- Two of these per machine, 300 a year, join a press beam to the skids that push freshly laid pavers down.
- Datum: the point where the leg's axis meets the skid's top. The skid is a level steel strip, 30 mm wide and 12 mm thick.
- The axis leans back 15° from vertical. The beam, a 35 x 35 mm steel tube, has its underside square to that axis, 319 mm up it.
- The skid's flat sole reaches 108 mm forward of the datum, away from the lean.
- The press gives 2.2 kN. In the worst case it all lands on one skid, at the front end of its sole.
- The moving gate is lifted by springs, so mass counts.
- Environment: wet sand, rain and knocks from stone.

Bending decides this leg. The load acts 108 mm in front of the foot, and the lean moves the top back by another 319 x sin 15° = 83 mm. At the beam that makes 2.2 kN x 191 mm = 420 Nm.

A 30 x 30 x 2 mm square tube has about 1,800 mm³ of section modulus, so it sees 230 MPa, plus 10 MPa from compression. S235 would have no margin left, so the tube is S355. Closed tube also keeps the springs' load low: the leg weighs about half a kilogram.

The 30 mm width matches the skid and stays within the 35 mm beam. The top is sawn square. The foot is sawn at 15°, so that the skid lies level without packing. Both ends are welded, and the leg is powder coated.

CAD program (build123d, mm):

```python
"""Gate leg. The origin is the datum; z runs up the leg's axis, which leans back 15° from vertical on the machine, and x points forward."""

from math import cos, radians, sin
from build123d import *

TILT = 5  # the machine hangs this far out of level, which adds to the gate's lean
LIGHT_30 = (30, 30, 2, 4)
GATE_TUBE = (35, 35, 3, 6)
GATE_FOOT = (-65, 25)
GATE_LEAN = 10
GATE_BEAM_H = 342
SKID_TOP = 30
SKID_MITRE = GATE_LEAN + TILT  # the soles are level when the machine hangs tilted
GATE_UNDER = GATE_BEAM_H - GATE_TUBE[1] / 2
LEG_FOOT = (SKID_TOP - GATE_FOOT[1]) / cos(radians(GATE_LEAN))


def sind(angle):
    return sin(radians(angle))


def cosd(angle):
    return cos(radians(angle))


def tube_section(width, height, wall, radius):
    with BuildSketch(mode=Mode.PRIVATE) as section:
        RectangleRounded(width, height, radius)
        RectangleRounded(width - 2 * wall, height - 2 * wall, radius - wall, mode=Mode.SUBTRACT)
    return section.sketch


def mitre(z, angle, keep):
    """A saw cut through the axis at z, which rises by the angle toward +x."""
    split(bisect_by=Plane(origin=(0, 0, z), z_dir=(-sind(angle), 0, cosd(angle))), keep=keep)


with BuildPart() as leg:
    extrude(tube_section(*LIGHT_30), GATE_UNDER - LEG_FOOT, both=True)
    mitre(0, -SKID_MITRE, Keep.TOP)

result = leg.part
```
